- Base on which a glass lifter's chassis is welded. Datum: x rearward from the front axle, y from the centre line.
- On top stand side rails (outer faces y ±330, x 205 to 1,420) and two keels (outer faces y ±175, to x 1,712).
- Between the keels stand two cross plates (x 852 to 865 and 1,005 to 1,018), the lift cylinder's two lugs between these (outer faces y ±48), and the hollow mast (x 1,388 to 1,573, outer faces y ±60) with a web to each keel at x 1,520. A skirt closes the tail at x 1,699.
- Cross tubes join each rail to its keel at x 205 to 265 and 1,360 to 1,420, and close the side bays. Another joins the keels at x 205 to 265.
- Support legs swing on 30 mm pins at (370, ±388). A 12 mm pin locks them 52 mm from that pivot, rearward or outward. A second plate, 77 mm above, closes each fork.
- Jack load: 5 kN, 920 mm from the pivot.
- Ballast, 124 kg: M16 bolts at (380, −60) and (740, 60).
- Power unit, 21 kg: M8 at (1,260 ±82, ±82). Charger: M8 at (1,210 ±132, −222 ±22).
- M20 × 1.5 cable glands at (300, ±222).
- Rain collects between the members above.
- 150 a year.

One laser-cut S355 plate, 9.5 mm thick, locates the whole weldment, so the leg pivots and lock holes keep their places relative to each other.

The edge lies 14 mm inside the rails' outer faces and 10 mm outside the keels. Both steps leave a ledge for a fillet weld. Behind the rails the plate narrows to 370 mm, since only the keels go on.

An ear on each side forms the lower half of the leg's fork. At the rail, the jack's moment is 5 kN × 0.978 m = 4.9 kN·m. Shared with the upper plate 88 mm away, centre to centre, it pulls with 56 kN. The ear's root is 220 mm long, so the mean stress is 27 N/mm². The pivot lies 50 mm ahead of the root's middle, which adds 36 N/mm² of bending: 63 N/mm² at the front edge, against a yield of 355 N/mm².

The thickness also takes the M8 and M20 threads directly. The 30 mm pivot holes are drilled after cutting. Thirteen 18 mm holes drain the pockets between the members.

CAD program (CadQuery, mm):

```python
"""Floor plate."""

import cadquery as cq


def grid_of(xs, ys): return [(x, y) for x in xs for y in ys]


def both(size, middle=0): return (middle - size, middle + size)


SIDES = (-1, 1)
T10 = 9.53
CLEAR = {3: 3.4, 5: 5.5, 6: 6.6, 8: 9, 10: 11, 12: 13.5, 16: 17.5}  # clearance holes
BASE_HALF = 330
BASE_X = (205, 1420)
FLOOR_INSET = 14
KEEL_Y = 175
TAIL_X = (1712, 2075)
LIFT_FOOT = (935, 185)
DRAIN, BAY_Y, WELL_Y = 18, 222, 105  # every pocket of the welded base drains through the floor
DRAINS = [*grid_of((835, LIFT_FOOT[0], 1090, 1480, 1640), (0,)), *grid_of((LIFT_FOOT[0],), both(WELL_Y)), *grid_of((400, 820, 1210), both(BAY_Y))]
SLAB_X = 560
SLAB_BOLTS = [(-180, -60), (180, 60)]
LEG_PIVOT = (370, 388)
LEG_LOCK = 52
LEG_LUG_FOOT = 160
LOCK_PIN = (12, 120)
LEG_GLAND_X = 300
POWER_X, POWER_BOLTS = 1260, grid_of(both(82), both(82))
CHARGER_AT = (1210, -BAY_Y)
CHARGER_BOLTS = grid_of(both(132), both(22))
PINS = {"leg": 30}


def leg_lug(s):
    """The outer corners of an outrigger's lug, and its holes."""
    x, y = LEG_PIVOT
    corners = [(x + 100, s * (y + 12), 20), (x + 25, s * (y + 72), 20), (x - 60, s * (y + 72), 14)]
    return corners, (x, s * y), [(x + LEG_LOCK, s * y), (x, s * (y + LEG_LOCK))]


def moved(points, to): return [(to[0] + x, to[1] + y) for x, y in points]


front, rear, edge, tail = BASE_X[0] + FLOOR_INSET, BASE_X[1] - FLOOR_INSET, BASE_HALF - FLOOR_INSET, KEEL_Y + 10
corners = leg_lug(1)[0]
half = [(TAIL_X[0], tail, 5), (rear, tail, 20), (rear, edge, 10), (LEG_PIVOT[0] + LEG_LUG_FOOT, edge, 10), *corners, (corners[-1][0], edge, 10), (front, edge, 10)]
outline = half + [(x, -y, r) for x, y, r in half[::-1]]

plate = cq.Workplane("XY").polyline([c[:2] for c in outline]).close().extrude(T10)
for x, y, r in outline:
    plate = plate.edges(cq.selectors.NearestToPointSelector((x, y, T10 / 2))).fillet(r)

plate = plate.faces(">Z").workplane(origin=(0, 0, T10))
for s in SIDES:
    _, pivot, locks = leg_lug(s)
    plate = plate.pushPoints([pivot]).hole(PINS["leg"])
    plate = plate.pushPoints(locks).hole(LOCK_PIN[0] + 0.5)

result = (
    plate
    .pushPoints(moved(SLAB_BOLTS, (SLAB_X, 0))).hole(CLEAR[16])
    .pushPoints(moved(POWER_BOLTS, (POWER_X, 0)) + moved(CHARGER_BOLTS, CHARGER_AT)).hole(8)
    .pushPoints(DRAINS).hole(DRAIN)
    .pushPoints([(LEG_GLAND_X, y) for y in both(BAY_Y)]).hole(20)  # M20 x 1.5, for the glands of the outriggers' leads
)
```
